Arm of a folding quadcopter, carrying one motor. Datum: hinge axis and arm underside; x toward the motor, +y the side to which it folds.

- Hinge: jaw faces at z -0.2 and 11.2; upright 3 mm pin; 125° of travel. The open stop bears at y -5.75, x 3 to 6; the folded stop on the +y flank.
- Detent, entering from above: 6.4 mm spring, pressing down on its seat at z 1.3 with about 30 to 40 N; 7.4 mm follower with four keys, 2 mm wide, to radius 4.35, at 53.5°, 133.5° and opposite.
- Motor: axis at x 90, leaning 2.5° toward +y; base 17 x 2.5 mm, top at z 9.6; the shaft's end and its 6 mm clip reach 2 mm under the base, and a 27 mm bell turns above z 11.0, where its leaning edge is lowest; three M2 screws from below at radius 6.5. It needs cooling air.
- Inside: lamp board 41 x 6.6 mm, five wires, leaving on the +y side at x 6 to 10.3. A 1 mm cover closes the underside, located by its 1.5 mm peg at x 18, y -2.6 and held by two of the motor's screws.
- Load: 2.7 N upward at the motor, 0.032 N m about its axis.
- 60,000 a year.

The wires and lamp board need a channel, so the arm is an inverted U, 11.5 x 10 mm with 1.3 mm walls. At x 20 the bending stress is 2.7 N x 70 mm / 50 mm³, about 4 MPa. PA6-GF30 carries that easily and adds stiffness and toughness for knocks. It is injection moulded, with four slides.

- The root is 11 mm high. A 10.4 mm ring stands 0.15 mm proud underneath, and the spring seats the arm on it. It holds the arm there up to 30 N x 5.2 mm / 95 mm, about 1.6 N at the motor; at the full 2.7 N the arm tips within its 0.25 mm of play between the jaws.
- The follower's pocket has four keyways, so the follower slides but turns with the arm.
- The wire window cuts one wall of the root. The opposite wall and the roof are thicker there to make up for it.
- The motor sits in a 24.2 mm cup. Three ribs centre its base, and the cup's floor and rim lean with the axis.
- Three windows in the cup's wall let air through.
- A boss and small ribs in the channel give the cover its seat.

The part in CadQuery (millimetres):

```python
"""Front right arm. It is built in the brief's axes, folding toward +y, and mirrored at the end: in the finished solid every y is reversed, and it folds toward -y, clockwise from above."""

import math
import cadquery as cq

SIDES = (1, -1)
WALL = 1.3
DRAFT = 1.0
RIB_DRAFT = 0.6
CORNER_R, ROOT_R = WALL / 2, 0.4  # inside corners of walls, and the roots of ribs and bosses
BOSS_D = 3.6
ARM_L, ARM_SWEEP, FOLD = 90, 34, 125
CANT = 2.5  # each rotor leans to the side to which its arm folds, so that its thrust adds to its drag in yaw
MARK_DEPTH = 0.2
ROOT_H = 11
PIN_D = 3
CAM_D = 7.4
KEYS = (50, 130)
KEY_R = 4.4
KEY_W = 2
EAR_ANGLE = -58
KEY_ANGLE = EAR_ANGLE + ARM_SWEEP + 90 - FOLD / 2  # of the follower's lobes in the arm
STOP_TO = 6
THRUST_D = 10.4
THRUST_H = 0.15
ARM_W, ARM_H, ARM_BEVEL, LUG_Y, COVER_T = 11.5, 10, (2.8, 1.6), 6.8, 1.0
CUP_D, CUP_H, CUP_SEAT, BLEND_H = 24.2, 9.6, 2.5, 8.4
WINDOWS = [(0, 0, 6, 2, 5), (90, -2.1, 2.2, 3, 5.4), (-90, 2.1, 2.2, 3, 5.4)]  # the way it faces, offset, width, height, depth under the rim
PEG_AT = (18, -2.6)
NOTCH_X = (6, 10.3)
NOTCH_Z = (2.8, 8.2)
GATE_POCKET = (0.7, 4.4)  # depth and width of the pocket in the root, under the jaw, which takes the stub of the cover's gate
FLAP_X = 19
FLAP_Z = (3.6, 7.4)
CROWN_Z = 7.7
BASE_D = 17
BOLT_R = 6.5
BEARING_D = 7


def polar(r, angle):
    return r * math.cos(math.radians(angle)), r * math.sin(math.radians(angle))


def whole(half):
    """A symmetric outline from its +x half."""
    return list(half) + [(-p[0], *p[1:]) for p in half[::-1] if p[0]]


def rect(x0, x1, y0, y1, r=0):
    return [(x0, y0, r), (x1, y0, r), (x1, y1, r), (x0, y1, r)]


def outline(points, z, on="XY", inset=0.0):
    """A closed wire at height z of a plane, from corners (x, y) or (x, y, radius), drawn in by inset."""
    if sum(a[0] * b[1] - a[1] * b[0] for a, b in zip(points, points[1:] + points[:1])) < 0:
        points = points[::-1]
    at = [cq.Vector(p[0], p[1], 0) for p in points]
    corners = []
    for k, p in enumerate(points):
        before, after = (at[k] - at[k - 1]).normalized(), (at[(k + 1) % len(at)] - at[k]).normalized()
        turn = math.atan2(before.cross(after).z, before.dot(after))
        inward = cq.Vector(-before.y - after.y, before.x + after.x, 0).normalized()
        corner = at[k] + inward * (inset / math.cos(turn / 2))
        r = max(p[2] - math.copysign(1, turn) * inset, 0.2) if len(p) > 2 and p[2] else 0
        reach, crown = r * math.tan(abs(turn) / 2), math.copysign(r / math.cos(turn / 2) - r, turn)
        corners.append([corner - before * reach, corner + inward * crown, corner + after * reach] if r else [corner])
    wire = cq.Workplane(on).workplane(offset=z).moveTo(corners[0][0].x, corners[0][0].y)
    for k, (start, *arc) in enumerate(corners):
        if k:
            wire = wire.lineTo(start.x, start.y)
        if arc:
            wire = wire.threePointArc(*arc)
    return wire.close()


def pad(points, z0, z1, draft=0.0, on="XY", inset=0.0):
    """An outline extruded from z0 to z1 of a plane; it narrows by the draft on its way."""
    first = outline(points, z0, on, inset)
    if not draft:
        return first.extrude(z1 - z0)
    last = outline(points, z1, on, inset + abs(z1 - z0) * math.tan(math.radians(draft)))
    return cq.Workplane(obj=cq.Solid.makeLoft([first.val(), last.val()], True))


def rounds(places, d, z0, z1):
    """Round bosses or holes of diameter d from z0 to z1."""
    return cq.Workplane("XY", origin=(0, 0, z0)).pushPoints(places).circle(d / 2).extrude(z1 - z0)


def cone(place, d, z0, z1, draft):
    """A round boss or hole of diameter d at z0, which narrows by the draft toward z1."""
    h = z1 - z0
    return cq.Workplane(obj=cq.Solid.makeCone(d / 2, d / 2 - h * math.tan(math.radians(draft)), h, cq.Vector(*place, z0)))


ORIGIN = (0, 0)
BASE_HOLES = [polar(BOLT_R, a) for a in (0, 120, 240)]
CUP = (ARM_L, 0)
SLOPE_X, UNDER_FLOOR = ARM_L - CUP_D / 2, -CUP_SEAT - WALL
BOLT_HOLE = 2.4

# Where the motor stands in its arm. It leans about the rim of its crown.
MOTOR_SEAT = cq.Plane(
    cq.Location((ARM_L, 0, CUP_H + CROWN_Z))
    * cq.Location((0, 0, 0), (1, 0, 0), -CANT)
    * cq.Location((0, 0, -CROWN_Z))
)


def on_seat(places, z):
    """Places of the motor at its height z, in the arm's plan."""
    return [MOTOR_SEAT.toWorldCoords((x, y, z)).toTuple()[:2] for x, y in places]


def over_seat(z):
    """All that lies over the motor's height z, round the cup."""
    return cq.Workplane(MOTOR_SEAT).workplane(offset=z).circle((CUP_D + 3) / 2).extrude(25)


def beam_plan(start):
    """Plan of the beam from x = start, with its blend into the cup."""
    half = [(SLOPE_X - 0.9, ARM_W / 2, 6), (SLOPE_X + 5.5, 9.6)]
    return [(start, -ARM_W / 2), *[(x, -y, *r) for x, y, *r in half], *half[::-1], (start, ARM_W / 2)]


def beam(x0, x1, wall=0.0):
    """The beam's section, drawn in by wall, from x0 to x1."""
    half, lean, r = ARM_W / 2, (ARM_H - ARM_BEVEL[1]) * math.tan(math.radians(DRAFT)), wall + CORNER_R if wall else 0
    section = whole([(half + 0.05, -2.86), (half - lean, ARM_H - ARM_BEVEL[1], r), (half - ARM_BEVEL[0], ARM_H, r)])
    return pad(section, x0, x1, on="YZ", inset=wall)


top, r = CUP_H, ARM_W / 2
floor = top - CUP_SEAT
mouth, seat = ROOT_H, WALL  # the detent opens upward

# The channel in the beam and the room under the motor's floor.
room = (
    cone(CUP, CUP_D - 2 * WALL, -1, top, DRAFT)
    .cut(over_seat(UNDER_FLOOR))
    .faces(">Z").edges().fillet(CORNER_R)
    .union(beam(NOTCH_X[0], SLOPE_X - 5, WALL))
    .union(pad(beam_plan(SLOPE_X - 8), -1, min(BLEND_H, floor) - WALL, DRAFT, inset=WALL - 0.02))
    .union(pad(rect(SLOPE_X - 8, SLOPE_X + 3.2, -3.2, 3.2), -1, floor + 1.5 - WALL, DRAFT))  # headroom for the phase wires
)

# Where the wires leave the root. The wall runs on under it, so that the arm stays strong against its stop.
wire_window = pad(rect(*NOTCH_X, *NOTCH_Z, 1), 2 - ARM_W / 2, -ARM_W, on="XZ")

# The sunk field in the wall beside that window.
wire_flap = pad(rect(NOTCH_X[1] - 1, FLAP_X, *FLAP_Z, 0.4), MARK_DEPTH + 0.1 - ARM_W / 2, -ARM_W, on="XZ")

root = (
    pad([(0, -r), (STOP_TO + 0.4, -r), (STOP_TO + 2, -LUG_Y), (9.5, -LUG_Y), (15, -r + 0.1), (15, r - 0.1), (0, r)], 0, ROOT_H, RIB_DRAFT)
    .union(cone(ORIGIN, ARM_W, 0, ROOT_H, RIB_DRAFT))
    .intersect(pad([(-10, 0), (16, 0), (16, ARM_H - ARM_BEVEL[1] - 0.6), (9.5, ROOT_H), (-10, ROOT_H)], -10, 10, on="XZ"))
)

# a boss and ribs on which the cover sits
ledges = (
    cone(PEG_AT, BOSS_D, COVER_T, ARM_H, -DRAFT)
    .union(pad(rect(PEG_AT[0] - 1.2, PEG_AT[0] + 1.2, -r, PEG_AT[1]), COVER_T, ARM_H, -RIB_DRAFT))
    .union(pad(rect(NOTCH_X[0] - 0.5, PEG_AT[0], -r, -3.2), COVER_T, ARM_H, -RIB_DRAFT))  # the wall opposite the wire window and the roof over it are thicker
    .union(pad(rect(NOTCH_X[0] - 0.5, PEG_AT[0], -r, r), NOTCH_Z[1], ARM_H))
)
for x in (30, SLOPE_X - 8.8):
    for s in SIDES:
        ledges = ledges.union(pad(rect(x - 0.5, x + 0.5, s * r, s * (r - 2.1)), COVER_T, ARM_H, -RIB_DRAFT))
ledges = ledges.intersect(beam(0, ARM_L, WALL / 2))

well = (
    cone(CUP, CUP_D - 2 * WALL - 0.3, floor - 1, top + 1, -DRAFT)
    .intersect(over_seat(-CUP_SEAT))
    .faces("<Z").edges().fillet(CORNER_R)
)
centre = (*on_seat([ORIGIN], -CUP_SEAT / 2)[0], 0)
for angle in (0, 120, 240):  # ribs that centre the motor's base
    on = cq.Plane(centre, (*polar(1, angle), 0), (0, 0, 1))
    well = well.cut(pad(rect(BASE_D / 2 + 0.15, CUP_D / 2, -0.5, 0.5), floor - 1, top - 0.8, on=on))

piece = (
    beam(6, SLOPE_X + 1)
    # the beam drops under the bell
    .cut(pad([(SLOPE_X - 5, ARM_H), (SLOPE_X - 1.6, top), (SLOPE_X + 2, top), (SLOPE_X + 2, 12), (SLOPE_X - 5, 12)], -8, 8, on="XZ"))
    .union(root)
    .union(pad(beam_plan(SLOPE_X - 6), 0, BLEND_H, DRAFT))
    .union(cone(CUP, CUP_D, 0, top + 1, DRAFT))
    .cut(over_seat(0))
    .intersect(pad(rect(-30, 130, -20, 20), 0, 60))
    .cut(room)
    .cut(well)
    .cut(rounds(on_seat(BASE_HOLES, UNDER_FLOOR), BOLT_HOLE, floor - WALL - 0.5, floor + 0.5))
    .cut(rounds(on_seat([ORIGIN], UNDER_FLOOR), BEARING_D + 0.6, floor - WALL - 0.5, floor + 0.5))
    .cut(pad(rect(SLOPE_X + 2, ARM_L - BASE_D / 2 + 0.6, -2.4, 2.4, 0.6), floor - WALL - 0.5, floor + 0.5))  # for the phase wires
)

# The air windows in the wall of the cup.
for angle, offset, w, h, depth in WINDOWS:
    on = cq.Plane((ARM_L, 0, top - depth), (*polar(1, angle + 90), 0), (*polar(1, angle), 0))
    piece = piece.cut(pad(rect(offset - w / 2, offset + w / 2, -h / 2, h / 2, 0.5), CUP_D / 2 - 2.5, CUP_D, on=on))

# detent pocket, keyways and pin hole
piece = piece.union(rounds([ORIGIN], THRUST_D, seat, -THRUST_H)).cut(cone(ORIGIN, CAM_D + 0.1, seat, mouth, -RIB_DRAFT))
for angle in KEYS:
    keyway = pad(rect(-KEY_R - 0.05, KEY_R + 0.05, -KEY_W / 2 - 0.04, KEY_W / 2 + 0.04, 0.2), seat + (mouth - seat) / 4, mouth, -RIB_DRAFT)
    piece = piece.cut(keyway.rotate((0, 0, 0), (0, 0, 1), KEY_ANGLE + angle))
piece = (
    piece.cut(rounds([ORIGIN], PIN_D + 0.15, -1, ROOT_H + 1))
    .union(ledges)
    .cut(wire_window)
    .cut(wire_flap)
    .cut(rounds([PEG_AT], 1.6, COVER_T, COVER_T + 3))
    .cut(pad(rect(NOTCH_X[0] - GATE_POCKET[0], NOTCH_X[0] + 1, -GATE_POCKET[1] / 2, GATE_POCKET[1] / 2, ROOT_R), 0, COVER_T + 0.3, DRAFT))
)

result = piece.mirror("XZ")
```
